A lever on a washdown robot pulls a rod that runs well in front of it. The pin between them stands out from the lever's tip like a post.

- Datum: the lever's front face. The tip is 20 mm thick and 32 mm wide, can be bored to suit, and is open to the rear.
- The rod's eye is centred 103 mm in front. It turns on two bearings of 15 mm bore, whose inner rings and spacer fill 96 to 110 mm.
- A loose bush, 4 mm long, 18 mm across and with a 15.2 mm bore, goes behind the bearings. A cap with a countersunk M6 screw holds them from the front.
- Load: up to 1,000 N at the rod, in any direction square to the pin, reversing each cycle.
- The rod must stay parallel to its plane, so the pin may not work loose or bend visibly.
- Caustic foam and hot jets. 50 pieces a year.

This is a cantilever: 1,000 N at 103 mm gives 103 Nm at the lever's face. A 20 mm shank, less the 8 mm bolt hole that reaches 3 mm past that face, sees 134 MPa and bends about 0.23 mm at the rod. At 16 mm the stress would double to some 270 MPa.

The load reverses, so the pin is 420 stainless, turned, hardened to 35 HRC and ground. But 420 tempered that far pits in hot washdown, and a pit at the lever's face can start a fatigue crack. Before the pin is made, its steel must change to 17-4PH, aged at 550 °C to at least 35 HRC. Welding would leave 420 brittle, and 17-4PH soft, just where the pin is loaded most. Instead the full shank is pressed 17 mm into the lever with 0.03 mm interference, and an M8 thread in its rear end takes a bolt from behind.

The shank ends at 92 mm, where its shoulder carries the bush. From there a 14.98 mm journal runs to 109.5 mm. It stops 0.5 mm short of the bearing stack, so the cap clamps the inner rings and not the pin. An M6 thread, 10 mm deep, takes the cap's screw.

The part in build123d (millimetres):

```python
"""Anchor pin."""

import math
from build123d import *

FOREARM_Z = 77  # middle plane of the robot's forearms; this and LEVER_Z are measured from the housing's face
LEVER_T = 20
LEVER_Z = 19
ANCHOR_D, ANCHOR_PRESS, ANCHOR_SEAT = 20, 0.03, 17  # the pin goes into the lever at its full section, unwelded
SHAFT_D, FIT, LEAD_IN = 15, 0.02, 0.5
EYE_BEARING = dict(d=24, width=5, seal=3, spacer=18)  # 6802-2RS, stainless, behind a lip seal of its own diameter
CRANK_BEARING = dict(d=28, width=7, seal=4, spacer=19)  # 6902-2RS likewise
FOREARM_EYE = dict(width=30, sleeve=28, length=58, tube=25)
ROD_EYE = dict(width=20, sleeve=19, length=45, tube=16)
TUBE_PITCH = 102
BUSH_H = 4
SHAFT_SHORT = 0.5
CAP_SCREW = 6
CAP_SCREW_DEPTH = 10
BOLT = 8
BOLT_DEPTH = 20
CRANK_FLANGE_T = 9
CRANK_STACK = 24  # over both bearings of the crank that the rod's far end drives


def polar(radius, angle, about=(0, 0)):
    return (about[0] + radius * math.cos(math.radians(angle)), about[1] + radius * math.sin(math.radians(angle)))


def bearing_of(a, b):
    """Direction from a to b, in degrees."""
    return math.degrees(math.atan2(b[1] - a[1], b[0] - a[0]))


FOREARM_STACK, ROD_STACK = (eye["width"] - 2 * EYE_BEARING["seal"] for eye in (FOREARM_EYE, ROD_EYE))  # over both bearings
JOINT_HALF = (TUBE_PITCH + FOREARM_STACK) / 2
CRANK_GAP = 2 * BUSH_H
CRANK_HUB_W = CRANK_STACK + 2 * CRANK_BEARING["seal"]
JOURNAL = BUSH_H + ROD_STACK - SHAFT_SHORT
CRANK_HUB_Z = FOREARM_Z + JOINT_HALF + CRANK_GAP + CRANK_STACK / 2
CRANK_Z = CRANK_HUB_Z - CRANK_HUB_W / 2 + CRANK_FLANGE_T
SHORT_ROD_Z = CRANK_Z - BUSH_H - ROD_STACK / 2
ANCHOR_H = SHORT_ROD_Z - ROD_STACK / 2 - BUSH_H - LEVER_Z - LEVER_T
UP = (Align.CENTER, Align.CENTER, Align.MIN)


def section(*points):
    """A turned piece's half section from points (radius, z); a third number chamfers that corner."""
    corners = []
    for a, b, c in zip(points[-1:] + points, points, points[1:] + points[:1]):
        corners += [polar(b[2], bearing_of(b, end), b) for end in (a, c)] if len(b) > 2 else [b]
    return Face(Wire.make_polygon([(r, 0, z) for r, z in corners]))


def holes(places, d, z0, z1):
    """Bores along z in the part being built."""
    with Locations(*[(*place, min(z0, z1)) for place in places]):
        Cylinder(d / 2, abs(z1 - z0), align=UP, mode=Mode.SUBTRACT)


def standoff(d, height, *foot):
    """A pin whose shank ends at that height, with a journal beyond it for a rod's eye; it is bolted from behind, and foot is its section below the shank."""
    r, rear = (SHAFT_D - FIT) / 2, foot[0][1]
    with BuildPart() as part:
        revolve(section((0, rear), *foot, (d / 2, height, LEAD_IN), (r, height), (r, height + JOURNAL, LEAD_IN), (0, height + JOURNAL)), Axis.Z)
        holes([(0, 0)], CAP_SCREW, height + JOURNAL - CAP_SCREW_DEPTH, height + JOURNAL)
        holes([(0, 0)], BOLT, rear, rear + BOLT_DEPTH)
    return part.part


d = ANCHOR_D + ANCHOR_PRESS

result = standoff(d, ANCHOR_H, (d / 2, -ANCHOR_SEAT, LEAD_IN))
```
